Two side plates carry a power press's blow between crank and table; this is the right one. y runs back from the load axis, z up from the floor.

- Load: 735 kN on the axis, opening the C.
- Dies need the throat clear to y 377, from z 890 to 1,320.
- Crank housing: 390 spigot at y 0, z 2,495.
- Backshaft housing: 200 spigot, 310 flange, six M16 on 276, at y 710, z 2,285.
- Gib screws: M20, y -80 and 110, z 1,567 to 2,065 every 166.
- Knockout bridge: one M12 in the front edge, at y -128, z 1,680, in the middle of the thickness.
- Doublers 25 thick lie on both faces, from the throat to y 585 and round the crank.
- Front plate at y -250, bed plate at z 720 as far back as y 240, feet 45 high, ties and guide block meet it.
- Lever brackets: M12 at y 425 and 595, z 445; y 325 and 495, z 1,815.
- An oil tube crosses at y 383, z 2,066; pump and clips take M6.

The 8 t press is lifted by these plates. Oily shop, 40 a year.

The load stands well in front of the column, so bending rules the section. I make the column 793 mm deep, from y 377 to 1,170, in 55 mm plate. Alone it would see 735 kN / (55 x 793) = 17 MPa direct and 735 kN x 773 mm / (55 x 793²/6) = 99 MPa in bending. The doublers bring the sum to about 73 MPa, which S235 bears, and S235 welds well.

The throat's lower corner has a radius of 110, because stress gathers there. The upper, blunter one has 50.

The outline is flame-cut, and the throat's lower corner is then dressed smooth, because a crack would start from a rough edge there. Both bores are cut with stock and finished in the welded, stress-relieved frame, since welding would pull them out of line with the other plate. A seat 320 across is faced 3 deep with the backshaft bore, so that the flange sits square.

The gib screws' threads run through the full 55 mm. A 70 mm hole at y 480, z 2,620 takes the lifting gear. The lower edge stops at z 45, on the feet.

CAD program (build123d, mm):

```python
"""Right side plate. It lies flat: x is the brief's y, y is the brief's z, and z runs from the inner face at 0 to the outer face at 55."""

import math
from build123d import *

SIDES = (-1, 1)
PITCH = {4: 0.7, 5: 0.8, 6: 1, 8: 1.25, 10: 1.5, 12: 1.75, 16: 2, 20: 2.5, 24: 3}
EDGE_BREAK = 0.3  # of edges that a hand meets; on plate and sheet it is ground by hand before painting


def polar(r, angle, centre=(0, 0)):
    return centre[0] + r * math.cos(math.radians(angle)), centre[1] + r * math.sin(math.radians(angle))


def bolt_circle(d, count, start=0):
    return [polar(d / 2, start + k * 360 / count) for k in range(count)]


PLATE_T = 55
WALL_T = 25
FRAME_FRONT, FRAME_BACK, FRAME_TOP = -250, 1170, 2797
SHOULDER_Y, SHOULDER_Z = 950, 2550
CHEEK_FRONT, CHEEK_LOW = -274, 2199
GIB_Y, GIB_LOW, GIB_L = 128, 1511, 610
GIB_TOP = GIB_LOW + GIB_L
THROAT, THROAT_TOP, HAUNCH_Y = 377, 1343, 205
THROAT_FILLET = 110
SEAT_SUNK, SEAT_ROOM = 3, 10  # the backshaft housing's seat: its depth, and how much wider it is than the flange
FOOT_T = 45
CROWN_TIE = (345, 1760)
LIFT_HOLE_D, LIFT_HOLE = 70, (480, 2620)
BED_Z = 720
CRANK_Z = 2495
HOUSING_D = 390
GIB_ZS = [GIB_LOW + 56 + k * 166 for k in range(4)]
SIDE_SCREWS = [(y, z) for y in (-80, 110) for z in GIB_ZS]
BRIDGE_Z = 1680
BRIDGE_THREAD = 26
ROD_Y = 460
SPRING_ROD_Y = 360
BRACKET_ZS = (400, 1770)
BRACKET_BOLT = (85, 45)
GUIDE_PITCH = ROD_Y - SPRING_ROD_Y
BRACKETS = [(y + GUIDE_PITCH / 2, z) for y, z in zip((ROD_Y, SPRING_ROD_Y), BRACKET_ZS)]
BRACKET_BOLTS = [(y + s * BRACKET_BOLT[0], z + BRACKET_BOLT[1]) for y, z in BRACKETS for s in SIDES]
MODULE = 10
GEAR_TEETH = 129
PINION_TEETH = 19
GEAR_CENTRES, BACK_DROP = MODULE * (GEAR_TEETH + PINION_TEETH) / 2, 210
MESH_ANGLE = -math.degrees(math.asin(BACK_DROP / GEAR_CENTRES))
BACK = polar(GEAR_CENTRES, MESH_ANGLE, (0, CRANK_Z))
CARTRIDGE_D = 200
CARTRIDGE_FLANGE = 310
CARTRIDGE_SCREWS = bolt_circle(276, 6)
MANIFOLD = (190, 25, 45)
MANIFOLD_Z = 2050
GALLERY = 16
PUMP_AT, PUMP_SCREW_Y, PUMP_SCREW_Z = (820, 1150), 52, 40
FEED_D, FEED_HOLE = 22, (CROWN_TIE[0] + WALL_T + MANIFOLD[1] / 2, MANIFOLD_Z + GALLERY)
FEED_CLIPS = [*((660, z, 0) for z in (1220, 1550, 1880)), (520, 2080, 90)]
MAIN_CLIP = (375, 2620, 0)
PITMAN_CLIP = (430, 2750, 0)
CUT = Mode.SUBTRACT
UP = (0, 0, 1)
LEFT = (-1, 0, 0)


def at(x, y, z, way=UP):
    """A place whose z axis points that way."""
    return Plane((x, y, z), x_dir=(0, way[0], 0) if way[0] else (-way[1] or 1, 0, 0), z_dir=way).location


def outline(points):
    """A polygon; a third number rounds that corner."""
    with BuildSketch(mode=Mode.PRIVATE) as sketch:
        with BuildLine():
            Polyline(*[p[:2] for p in points], close=True)
        make_face()
        for u, v, r in (p for p in points if len(p) > 2):
            fillet(sketch.vertices().sort_by_distance((u, v, 0))[0], r)
    return sketch.sketch


def slab(sketch, z0, z1, place=Location(), mode=Mode.ADD):
    """A sketch or polygon, extruded from z0 to z1 of a place."""
    face = place * Pos(0, 0, z0) * (outline(sketch) if isinstance(sketch, list) else sketch)
    extrude(face, amount=z1 - z0, dir=place.z_axis.direction, mode=mode)


def disc(d, z0, z1, centre=(0, 0), mode=Mode.ADD):
    with Locations((*centre, (z0 + z1) / 2)):
        Cylinder(d / 2, abs(z1 - z0), mode=mode)


def break_edges(plate):
    """All round both faces of a cut plate."""
    levels = plate.edges().group_by(Axis.Z)
    chamfer([*levels[0], *levels[-1]], EDGE_BREAK)


def drill(places, d, depth):
    with Locations(*places):
        Cylinder(d / 2, depth, align=(Align.CENTER, Align.CENTER, Align.MAX), mode=CUT)


def tap(places, d, depth):
    """Blind threads, drilled three pitches deeper."""
    drill(places, d, depth)
    drill(places, d - PITCH[d], depth + 3 * PITCH[d])


NOSE = [(CHEEK_FRONT, FRAME_TOP), (CHEEK_FRONT, CHEEK_LOW), (-GIB_Y, GIB_TOP)]
GAP = [(HAUNCH_Y, GIB_LOW), (THROAT, THROAT_TOP, 50), (THROAT, BED_Z, THROAT_FILLET), (FRAME_FRONT, BED_Z)]


def on_face(side, thickness, points):
    return [at(u, v, thickness * (side > 0), (0, 0, side)) for u, v, *_ in points]


def side_plate(plate, side):
    slab([(FRAME_FRONT, FOOT_T), (FRAME_BACK, FOOT_T), (FRAME_BACK, SHOULDER_Z), (SHOULDER_Y, FRAME_TOP), *NOSE, (-GIB_Y, GIB_LOW), *GAP], 0, PLATE_T)
    break_edges(plate)
    disc(HOUSING_D, 0, PLATE_T, (0, CRANK_Z), CUT)
    disc(CARTRIDGE_D, 0, PLATE_T, BACK, CUT)
    disc(LIFT_HOLE_D, 0, PLATE_T, LIFT_HOLE, CUT)
    drill(on_face(side, PLATE_T, SIDE_SCREWS), 20, PLATE_T)
    tap(on_face(side, PLATE_T, [(BACK[0] + u, BACK[1] + v) for u, v in CARTRIDGE_SCREWS]), 16, 30)
    drill(on_face(side, PLATE_T, [BACK]), CARTRIDGE_FLANGE + SEAT_ROOM, SEAT_SUNK)
    tap([at(-GIB_Y, BRIDGE_Z, PLATE_T / 2, LEFT)], 12, BRIDGE_THREAD)


with BuildPart() as plate:
    side_plate(plate, 1)
    disc(FEED_D, 0, PLATE_T, FEED_HOLE, CUT)
    tap(on_face(1, PLATE_T, BRACKET_BOLTS), 12, 24)
    tap(on_face(1, PLATE_T, [*FEED_CLIPS, *((PUMP_AT[0] + s * PUMP_SCREW_Y, PUMP_AT[1] + PUMP_SCREW_Z) for s in SIDES)]), 6, 14)
    tap(on_face(-1, PLATE_T, [MAIN_CLIP, PITMAN_CLIP]), 6, 14)

result = plate.part
```
